This sprocket pulls an inspection robot up a slope along a fixed 08B chain (pitch 12.7, rollers 8.51, 7.75 between inner plates), straight but for a bend of 1 m radius at the slope's foot. One turn must be 17 pitches. The axle runs 34.4 mm above the roller centres, and the chain plates' tops are 28.5 mm below the axle. A tyre beside it carries the weight and may lose 1.5 mm of radius; the sprocket must never carry instead. The robot can lift 8 mm and wander 1.2 mm sideways, and the teeth must stay in mesh. The sprocket is clamped between a wheel and a gear hub, both 54 mm across and 7 mm apart, centred on the chain. The hub has a 27.96 mm spigot with a 0.8 mm fillet at its foot, four M4 threads on a 44 mm circle at 45°, and a 5 mm dowel at 22 mm radius, which must line up with a tooth gap. One sprocket may see 1,250 N. It runs in coal dust. 160 a year.

Seventeen teeth at 12.7 mm give a pitch radius of 34.4 mm. The chain is straight, or strays only 0.08 mm over a pitch in its bend, so the sprocket works as a pinion on a rack, and each flank is the involute that a roller leaves. The teeth run to 78 mm diameter, 4.6 mm past the roller centres. With the roller's 4.3 mm radius it takes 8.9 mm of lift to free a tooth that points straight down, and 8.3 mm when a gap does, just more than the robot's 8 mm. The gaps clear the rollers by 1.7 mm, so the teeth leave the load to a worn tyre.

The hub zone is 7 mm thick, but the teeth are 5 mm and taper to 2 mm at the tip. That leaves 1.4 mm a side in the chain. The bevel between hub zone and teeth lies at 52 to 54 mm diameter, so with the robot 1.2 mm off centre it still clears the chain plates by 1.7 mm. At 54 to 56 mm it would land on them once the tyre had lost 0.7 mm, not 1.5 mm.

If one tooth takes all 1,250 N just before the next one shares it, its 3.3 mm neck sees about 1,250 × 0.94 × 3.5/(5 × 3.3²/6) = 450 MPa. Mild steel would bend, so it is 42CrMo4, turned, milled gap by gap and hardened. The 28 mm bore is ground afterwards. Its chamfers are 1 mm, because 0.5 mm ones would foul the fillet at the spigot's foot and hold the sprocket 0.1 mm off the gear hub. The dowel hole lies under a gap.

The part in CadQuery (millimetres):

```python
"""Sprocket. Runs on a straight chain as a pinion on a rack: each flank is the involute that a roller leaves."""

import math
import cadquery as cq

CLEAR = {3: 3.4, 4: 4.5, 5: 5.5, 6: 6.6, 8: 9, 10: 11}  # clearance holes, ISO 273 medium
CHAIN_PITCH = 12.7
CHAIN_ROLLER = 8.51
DOWEL_HOLE = 5.03
HUB_D = 54
SPIGOT_D = 28
SPROCKET_TEETH, SPROCKET_W, SPROCKET_D, SPROCKET_PLAY = 17, 7, 78, 0.2  # the teeth end 0.9 thick along the chain, 4.6 past the rollers' centres
ROOT_RELIEF = 1.5  # the gaps go this much deeper than the rollers, so that squashed or worn tyres still carry the weight
TOOTH_W, TOOTH_TIP_W = 5, 2  # 1.4 of play a side in the chain, more than the guide rollers leave; the tips find it from 2.9 off
SPROCKET_R = SPROCKET_TEETH * CHAIN_PITCH / 2 / math.pi
SPROCKET_SIDE = [(HUB_D - SPROCKET_W + TOOTH_W, 0), (HUB_D, (SPROCKET_W - TOOTH_W) / 2), (2 * SPROCKET_R, (SPROCKET_W - TOOTH_W) / 2),
                 (SPROCKET_D, (SPROCKET_W - TOOTH_TIP_W) / 2)]  # diameter and depth from either face; the bevel stays within the hubs' diameter, clear of the chain plates
HUB_SCREW_R = 22
BORE_EDGE = 1  # clears the 0.8 fillet at the foot of the gear hub's spigot


def polar(r, angle):
    return r * math.cos(angle), r * math.sin(angle)


def circle_of(r, count, start=45):
    return [polar(r, math.radians(start + n * 360 / count)) for n in range(count)]


seat, tip, sunk = CHAIN_ROLLER / 2 + SPROCKET_PLAY, SPROCKET_D / 2 + 0.1, SPROCKET_R - ROOT_RELIEF
roll = lambda r: math.sqrt(r * r - SPROCKET_R ** 2) / SPROCKET_R
flank = [(SPROCKET_R, seat)] + [polar(r, seat / SPROCKET_R + roll(r) - math.atan(roll(r))) for r in ((SPROCKET_R + tip) / 2, tip)]
other = [(x, -y) for x, y in flank]
gap = (
    cq.Workplane("XY")
    .moveTo(sunk, -seat)
    .threePointArc((sunk - seat, 0), (sunk, seat))
    .lineTo(*flank[0])
    .threePointArc(flank[1], flank[2])
    .lineTo(tip + 1, 0)
    .lineTo(*other[2])
    .threePointArc(other[1], other[0])
    .close()
    .extrude(SPROCKET_W)
)
gaps = cq.Workplane("XY").polarArray(0, 0, 360, SPROCKET_TEETH).eachpoint(lambda loc: gap.val().moved(loc), True)

side = [(d / 2, z) for d, z in SPROCKET_SIDE]
bore = [(SPIGOT_D / 2 + BORE_EDGE, 0), (SPIGOT_D / 2, BORE_EDGE),
        (SPIGOT_D / 2, SPROCKET_W - BORE_EDGE), (SPIGOT_D / 2 + BORE_EDGE, SPROCKET_W)]
screws = cq.Workplane("XY").pushPoints(circle_of(HUB_SCREW_R, 4)).circle(CLEAR[4] / 2).extrude(SPROCKET_W)
dowel = cq.Workplane("XY").center(HUB_SCREW_R, 0).circle(DOWEL_HOLE / 2).extrude(SPROCKET_W)
sprocket = (
    cq.Workplane("XZ")
    .polyline(side + [(r, SPROCKET_W - z) for r, z in side[::-1]] + bore[::-1])
    .close()
    .revolve(360, (0, 0, 0), (0, 1, 0))
    .cut(gaps)
    .cut(screws)
    .cut(dowel)
)

result = sprocket
```
